We need the top of the tall front box on a small warehouse vehicle. It carries a control cabinet of about 15 kg and a safety scanner. Take the middle of its rear edge as datum, with distances forward.

- Outline, flush with the cover below: 510 wide, 365 long, front corners cut by 70 x 70 and rounded 25.
- Cabinet: six M6 screws from below, at 30, 175 and 320, each 170 off centre.
- Scanner: two M5 screws from above, at 310.5, 62 off centre.
- Support: sheet walls under the rear edge, from 104 off centre outward, and a 25 mm square post at 275, 196 either side.
- A mast is lowered through it; its foot is 276 wide and reaches 219 forward.
- Cable looms pass up at 251, 126 either side, and at 313, 104 to the left, each through a grommet for a 50 hole.

Indoor use; 60 a year.

Everything here lies in one plane, so a flat laser-cut sheet does it. S235 welds to the walls and posts, and 3 mm is enough for 15 kg that stands close to them.

The mast's foot decides the largest opening. I cut a bay 300 wide and 221 deep, open to the rear, which leaves 12 mm at each side and 2 mm in front as the foot comes down. An arm 105 wide remains on each side for the cabinet's screws.

The cabinet's screws come from below, so they get plain 6.6 mm holes. The scanner's come from above into thin sheet, so I press in M5 clinch nuts, in drilled 6.4 mm holes.

Two of the 50 mm loom holes come within 5 mm of the bay. That strip carries nothing, so I accept it. Outline and bay are chamfered 0.3 mm, since hands and cables meet them.

CAD program (CadQuery, mm):

```python
"""Box lid.

Forward is -x and left is -y. The middle of the rear edge, the brief's datum, lies at x = -95; z = 0 is the underside.
"""

import cadquery as cq

SIDES = (-1, 1)


def both(points):
    """The points and their mirror images across the first axis."""
    return [(a, side * b) for side in SIDES for a, b in points]


CLEAR = {3: 3.4, 4: 4.5, 5: 5.5, 6: 6.6, 8: 9}
CLINCH = {4: (5.4, 7.9, 2), 5: (6.4, 8.7, 2), 6: (8.7, 11, 4)}  # self-clinching nut: hole, body, height
NOSE, STEP, HALF = -460, -95, 255
NOSE_CUT = 70
CORNER_R = 25
SKIN = 2
EDGE_BREAK = 0.3  # on cut edges that a hand meets
FRONT = NOSE + SKIN
WALL_T = 3
WALL_PASS_D = 50
LID_BAY = (-316, 150)
LID_PASSES = [*both([(-346, 126)]), (-408, -104)]
SCANNER_BODY = (103, 107, 38)
SCANNER_EARS = 124
CAB_BOLTS = both([(x, 170) for x in (45, 190, 335)])


def nose_path():
    side = [(STEP, HALF), (NOSE + NOSE_CUT, HALF), (NOSE, HALF - NOSE_CUT)]
    return side + [(x, -y) for x, y in side[::-1]]


SCANNER_X = FRONT + 1 + SCANNER_BODY[0] / 2
SCANNER_SCREWS = both([(SCANNER_X, SCANNER_EARS / 2)])
LID_BOLTS = [(NOSE + x, y) for x, y in CAB_BOLTS]

# for the mast
bay = (
    cq.Workplane("XY")
    .box(-2 * LID_BAY[0], 2 * LID_BAY[1], WALL_T, centered=(True, True, False))
    .edges("|Z")
    .fillet(8)
)

lid = (
    cq.Workplane("XY")
    .polyline(nose_path())
    .close()
    .extrude(WALL_T)
    .edges("|Z and (not >X)")
    .fillet(CORNER_R)
    .cut(bay)
    .faces("|Z")
    .edges()
    .chamfer(EDGE_BREAK)
)

lid = (
    lid.faces(">Z")
    .workplane(origin=(0, 0, 0))
    .pushPoints(LID_PASSES)
    .hole(WALL_PASS_D)
    .pushPoints(LID_BOLTS)
    .hole(CLEAR[6])
    .pushPoints(SCANNER_SCREWS)
    .hole(CLINCH[5][0])
)

result = lid
```
